A 1 mm cord bends a robot's elbow by lying at 53 mm radius in the groove of a PA12 sector, 3.6 mm wide between flanges of 58.5 mm radius, which turns 120° about a level axis; this piece keeps the cord in that groove when it goes slack. It sits on the lower end, tapped M4, of a fixed, upright 6 mm rod, 55 mm ahead of the elbow axis and ending 14 mm above it, with the groove's middle plane 9.3 mm to the rod's side. A taut cord draws the rod toward the sector, so after 0.3 mm the piece must also bear on the flange nearer the rod and steady it, sliding under about 35 N. The sector's bending stop strikes the head of the screw under the piece, so that head must be 2.2 mm high and start 3 mm below the rod's end. Five are needed a year, for dry rooms.

Two jobs meet here: closing a groove and propping a rod. The prop must be stiff and must slide, so I mill the piece from 6061 aluminium.

A curved tongue reaches its full depth in the groove just below the axis's level and follows it for 39°. It is 3 mm thick, which leaves 0.3 mm to each side, too little for a 1 mm cord to pass. Its inner edge lies at 56 mm radius, 2.5 mm below the flanges' rims and 2.5 mm clear of the cord where that lies on the groove's floor. With the arm straight, the cord lifts off about 16° below the axis's level and passes the tongue's upper part by only about 1 mm, or 0.7 mm once the rod has moved its 0.3 mm. So it doesn't rub in normal running. The tip tapers.

Beside the tongue, a shoe lies over the flange at 58.8 mm radius. That sets the 0.3 mm of play, and both its ends are rounded so that they don't dig in.

The foot is 4 mm thick. A seat 1 mm deep takes the rod's end, and a 4.3 mm hole lets an M4 screw clamp it once the tongue is centred.

CAD program (build123d, mm):

```python
"""Groove keeper. Origin on the elbow axis, in the arm's middle plane; X to the rear, Z up. The rod, called the near guide rod below, stands at Y = -16, and the groove's middle plane is Y = -25.3. The inner flange is the one nearer the rod.
Its foot closes the rod; its tongue runs between the sector's flanges, over the flexor's cord, so that a slack cord stays in the groove.
A taut cord draws the rod toward the sector: the shoe beside the tongue then bears on the inner flange, and steadies the rod's end."""

import math
from build123d import *

OVERRUN = 3  # the elbow's hard stops lie so many degrees past each end of its 120
SIDES = (1, -1)
LEAD_IN = 0.3
ROD_D = 6
GUIDE_X, GUIDE_Y, GUIDE_END = -55, 16, 14
FOOT_FLOOR = 3
CORD_D = 1
MUSCLE_Y = 24
OUT_D = 6
DRIVE = dict(d=11, start=2.5, floor=8.5, end=13, socket=OUT_D, screw=5.3, wire=2.5, shaft=1.6, waist=13, catcher=35, long=10, eye=2.8, tip=43)
GROOVE_Y = MUSCLE_Y + (DRIVE["shaft"] + CORD_D) / 2  # the groove's middle plane, in which the cord comes off the motor-driven shaft that winds it
GROOVE_W = 3.6
TONGUE_R, TONGUE_END, TONGUE_PLAY = (56, 58.3), 222, 0.3  # the keeper's tongue shuts the groove: radii at its tip, degrees from the rear, play to each side
TONGUE_BACK, TONGUE_MOUTH = (63, 197), (61.5, 67)  # radius of its back, and where that starts to taper; its top, so far ahead of the axis
TONGUE_FOOT, TONGUE_SCREW_HOLE = (8.6, 1), 4.3  # on the near guide rod's end: width, depth of its seat; ISO 273 fine
SHOE_PLAY, SHOE_END, SHOE_ROUNDS = 0.3, 207, (10, 1.5)  # the keeper's shoe over the sector's inner flange: play, degrees from the rear, radii at its upper and lower end
SECTOR_FLANGE_R = 58.5
TOP = (Align.CENTER, Align.CENTER, Align.MAX)
Y = Vector(0, 1, 0)


def polar(radius, degrees):
    return radius * math.cos(math.radians(degrees)), radius * math.sin(math.radians(degrees))


def bore(d, depth):
    """A hole down the -Z of each current place."""
    Cylinder(d / 2, depth, align=TOP, mode=Mode.SUBTRACT)


def seat(d, depth):
    """A hole with a lead-in."""
    bore(d, depth)
    Cone(d / 2, d / 2 + LEAD_IN, LEAD_IN, align=TOP, mode=Mode.SUBTRACT)


def side_plane(y):
    """The side view at Y = y. Its normal points to -Y, from the rod toward the groove."""
    return Plane.XZ.offset(-y)


def corner(sketch, point):
    return sketch.vertices().sort_by_distance(point)[0]


GUIDE_SEATS = [(GUIDE_X, -side * GUIDE_Y) for side in SIDES]

(inner, outer), (back, back_end), (mouth, front), (wide, deep) = TONGUE_R, TONGUE_BACK, TONGUE_MOUTH, TONGUE_FOOT
low, top, thick, sole = GUIDE_END - FOOT_FLOOR, GUIDE_END + deep, GROOVE_W - 2 * TONGUE_PLAY, SECTOR_FLANGE_R + SHOE_PLAY
root = 180 + OVERRUN  # from here up it leans away from the cord
with BuildPart() as keeper:
    with BuildSketch(Plane.XY.offset(low)):
        with Locations(GUIDE_SEATS[0]):
            Circle(wide / 2)
            Rectangle(front + GUIDE_X, wide, align=(Align.MAX, Align.CENTER))
    extrude(amount=top - low)
    with BuildSketch(side_plane(-GROOVE_Y)) as tongue_side:
        with BuildLine():
            Polyline(polar(back, root), (-front, low), (-front, top), (-mouth, top), polar(inner, root))
            RadiusArc(polar(inner, root), polar(inner, TONGUE_END), -inner)
            Line(polar(inner, TONGUE_END), polar(outer, TONGUE_END))
            ThreePointArc(polar(outer, TONGUE_END), polar((outer + back) / 2, (TONGUE_END + back_end) / 2), polar(back, back_end))
            RadiusArc(polar(back, back_end), polar(back, root), back)
        make_face()
    extrude(amount=thick / 2, both=True)
    with BuildSketch(side_plane(-GROOVE_Y)) as shoe:
        add(tongue_side.sketch_local)
        Circle(sole, mode=Mode.SUBTRACT)
        Polygon((0, 0), polar(2 * back, 150), polar(2 * back, SHOE_END), align=None, mode=Mode.INTERSECT)
        for degrees, radius in zip((180, SHOE_END), SHOE_ROUNDS):
            fillet(corner(shoe, polar(sole, degrees)), radius)
    extrude(amount=GROOVE_Y - GUIDE_Y - wide / 2, dir=Y)
    with Locations((*GUIDE_SEATS[0], top)):
        seat(ROD_D + 0.2, deep)
        bore(TONGUE_SCREW_HOLE, top - low)

result = keeper.part
```
